Two jaws of a hand bolt cutter rock side by side on bolts 40 mm apart, and the work tries to force them away from each other. This plate lies on the front of the jaws and ties the two bolts together; a second plate behind shares the load equally.

Take the midpoint between the bolts as datum. The bolts have 9.96 mm shanks and heads 13 mm across flats that bear on the plate. At the datum itself a loose roller, 6 mm across, stands between the jaws, and the plate must keep it from falling out. An 8 mm rod being cut can lie 20 mm ahead of the bolts' line, so stay within 16 mm of that line on the front side.

In the worst cut each bolt carries 45 kN, half of it in this plate. The tool is used in rain and grit. Quantity: 30,000 a year.

This is a tension link, so I start from the section beside a bolt hole. A plate 27 mm wide and 4.76 mm thick keeps 17 × 4.76 = 81 mm² there. The plate's 22.5 kN makes that 280 MPa, which hardened and tempered C45 carries easily. The hole's side is the tighter spot, at about 470 MPa of mean bearing pressure, and it may bed in slightly.

At this volume the outline is blanked from 3/16 inch strip. The 10 mm holes are then drilled and reamed in a jig, because their spacing and fit set how the jaws line up. The ends are gently curved and leave 6.8 mm of metal beyond each hole. The front edge lies 13.5 mm from the bolts' line, clear of the rod, and the solid middle covers the roller.

The shape is the same either way up and either way round, so it can't be fitted wrongly. Tumbling rounds the outer edges by 0.4 mm for the hand, and the plate is blackened.

The part in FreeCAD (millimetres):

```python
"""Strap."""

import FreeCAD as App
import Part
from FreeCAD import Vector

PIVOT = (44, 20)
STRAP_BORE = 10
BORE_CHAMFER = 0.25
STRAP_END = [(13.5, 29.5, 2.5), (0, 33, 35), (-13.5, 29.5, 2.5)]
STRAP_OUTLINE = STRAP_END + [(-x, -y, radius) for x, y, radius in STRAP_END]
STRAP_T = 4.76
STRAP_ROUND = 0.4  # of its tumbled edges


points = [Vector(x, y, 0) for x, y, radius in STRAP_OUTLINE]
outline = Part.makePolygon(points + points[:1])
strap = Part.Face(outline).extrude(Vector(0, 0, STRAP_T))

for x, y, radius in STRAP_OUTLINE:
    middle = Vector(x, y, STRAP_T / 2)
    corner = [e for e in strap.Edges if e.CenterOfMass.isEqual(middle, 1e-4)]
    strap = strap.makeFillet(radius, corner)

rims = [e for e in strap.Edges if abs(e.CenterOfMass.z - STRAP_T / 2) > STRAP_T / 4]
strap = strap.makeFillet(STRAP_ROUND, rims)

# The pivot bores, chamfered at both mouths
for y in (-PIVOT[1], PIVOT[1]):
    strap = strap.cut(Part.makeCylinder(STRAP_BORE / 2, STRAP_T + 2, Vector(0, y, -1)))

mouths = [
    e
    for e in strap.Edges
    if isinstance(e.Curve, Part.Circle) and abs(e.Curve.Radius - STRAP_BORE / 2) < 1e-4
]
strap = strap.makeChamfer(BORE_CHAMFER, mouths)

result = strap
Part.show(result)
```
